Cross wall of a rover's body. Measure from the centre line, left positive, and up from the floor.

- Side plates: inner faces at ±316 mm, each with a 10.6 x 30.6 mm slot at height 106 and 5.5 mm holes at 39 and 174.
- Floor: 4.5 mm holes at 0 and ±200. Deck: underside at 212, 4.5 mm holes at ±90.
- Two tail plates, 10 mm thick, butt from behind at ±148, each with a 30 mm high tab at 106 and M5 threads at 39 and 174.
- A 20 mm lifting yoke butts from the front at 0, with a 30 mm tab at 106 and M8 threads at 54 and 159.
- A gyro unit sits behind at -250, height 149, with M5 threads at ±38 across and ±33 up, and its lead in the middle.

Cables must pass. The yoke may pull up with 1,260 N; the tail plates push and pull with up to 1.3 kN each. Two a year; keep it light.

Everything here meets at right angles, so a flat plate of 6061-T6 with tabs and slots is enough. It is laser-cut, and the holes in its edges are drilled in a jig.

At 10 mm it is thick enough for M5 threads in its ends, with 2.5 mm of metal on each side. A tab at each end, 9.5 mm long, enters the side plate's slot. It sets the height while the frame is screwed together and backs up the screws in shear. Slots for the tail plates and the yoke do the same, with 0.6 mm of play.

Each tail plate's 1.3 kN comes from the rear pivot, 43 mm above the floor. That is almost level with the lower of its two M5 screws, which may take nearly all of it, about 1.26 kN. An M5 holds several times that. The yoke hangs on two M8.

Three windows with 20 mm corners pass the cables and take out 1.2 kg. They leave 26 mm above and below, where the floor's and deck's M4 threads need depth. The right-hand end has no window, because the gyro's four holes and its 20 mm lead hole are there.

The model, in CadQuery:

```python
"""Rear bulkhead: x to the left, y up from the wheel axes (the floor lies at y = 176), z forward from the rear face."""

import cadquery as cq


TRACK = 1200
PITCH = {2: 0.4, 3: 0.5, 4: 0.7, 5: 0.8, 6: 1.0, 8: 1.25, 10: 1.5}
CLEAR = {2: 2.4, 3: 3.4, 4: 4.5, 5: 5.5, 6: 6.6, 8: 9.0}
ACT_L = 104
CHEEK_Y = 57
CHEEK_T = 12
KNEE_Y = CHEEK_Y + CHEEK_T
BEAM_W = 40
BEAM_Y = TRACK / 2 - KNEE_Y - ACT_L - BEAM_W / 2
DRUM_L = 80
PEDESTAL_L = 29
FLANGE_T = 11
DRUM_Z = PEDESTAL_L + FLANGE_T + 1
PLATE = 10
EDGE_TAP = 12
TAB_H = 30
TAB_PLAY = 0.6
BODY_Y = BEAM_Y - DRUM_Z - DRUM_L / 2
INNER_Y = BODY_Y - PLATE
FLOOR_Z = 176
DECK_Z = 388
TAIL_Y = 148
TALL_JOINT = (282, 215, 350)  # heights of the tab, then the screws
WALL_FEET = (-200, 0, 200)
DECK_WALL_FEET = (-90, 90)
YOKE_T = 20
YOKE_BOLTS = (230, 335)
GYRO_AT = (-250, 325)
GYRO_HOLES = [(y, z) for y in (-38, 38) for z in (-33, 33)]

PY = (0, 1, 0)
NY = (0, -1, 0)


def edge_holes(plate, d, out, points, thickness=PLATE, depth=EDGE_TAP):
    for x, y in points:
        edge = cq.Workplane(cq.Plane(origin=(x, y, thickness / 2), xDir=(0, 0, 1), normal=out))
        thread = edge.circle(d / 2).extrude(-depth)
        core = edge.circle((d - PITCH[d]) / 2).extrude(-(depth + 3 * PITCH[d]))
        plate = plate.cut(thread).cut(core)
    return plate


def window(x0, x1, z0, z1, r=20):
    return (
        cq.Workplane("XY")
        .moveTo((x0 + x1) / 2, (z0 + z1) / 2)
        .rect(x1 - x0, z1 - z0)
        .extrude(PLATE)
        .edges("|Z")
        .fillet(r)
    )


def cross_plate(half, top, joint):
    """A plate between two others, with a tab at each end."""
    tabs = cq.Workplane("XY").moveTo(0, joint[0]).rect(2 * (half + PLATE - 0.5), TAB_H).extrude(PLATE)
    return (
        cq.Workplane("XY")
        .moveTo(0, (FLOOR_Z + top) / 2)
        .rect(2 * half, top - FLOOR_Z)
        .extrude(PLATE)
        .union(tabs)
    )


tab, *heights = TALL_JOINT
plate = cross_plate(INNER_Y, DECK_Z, TALL_JOINT)
for y0, y1 in [(-122, -35), (35, 122), (174, 294)]:
    plate = plate.cut(window(y0, y1, FLOOR_Z + 26, DECK_Z - 26))

# the slot and the screw holes for each plate that butts here
plate = (
    plate
    .pushPoints([(s * TAIL_Y, tab) for s in (-1, 1)])
    .rect(PLATE + TAB_PLAY, TAB_H + TAB_PLAY)
    .cutThruAll()
    .pushPoints([(s * TAIL_Y, z) for s in (-1, 1) for z in heights])
    .circle(CLEAR[5] / 2)
    .cutThruAll()
)

# yoke
plate = (
    plate
    .pushPoints([(0, z) for z in YOKE_BOLTS])
    .circle(CLEAR[8] / 2)
    .cutThruAll()
    .pushPoints([(0, tab)])
    .rect(YOKE_T + TAB_PLAY, TAB_H + TAB_PLAY)
    .cutThruAll()
)

# gyro
plate = (
    plate
    .pushPoints([(GYRO_AT[0] + y, GYRO_AT[1] + z) for y, z in GYRO_HOLES])
    .circle(CLEAR[5] / 2)
    .cutThruAll()
    .pushPoints([GYRO_AT])
    .circle(20 / 2)
    .cutThruAll()
)

for s in -1, 1:
    plate = edge_holes(plate, 5, (s, 0, 0), [(s * INNER_Y, z) for z in heights])
plate = edge_holes(plate, 4, NY, [(y, FLOOR_Z) for y in WALL_FEET], depth=10)
plate = edge_holes(plate, 4, PY, [(y, DECK_Z) for y in DECK_WALL_FEET], depth=10)

result = plate
```
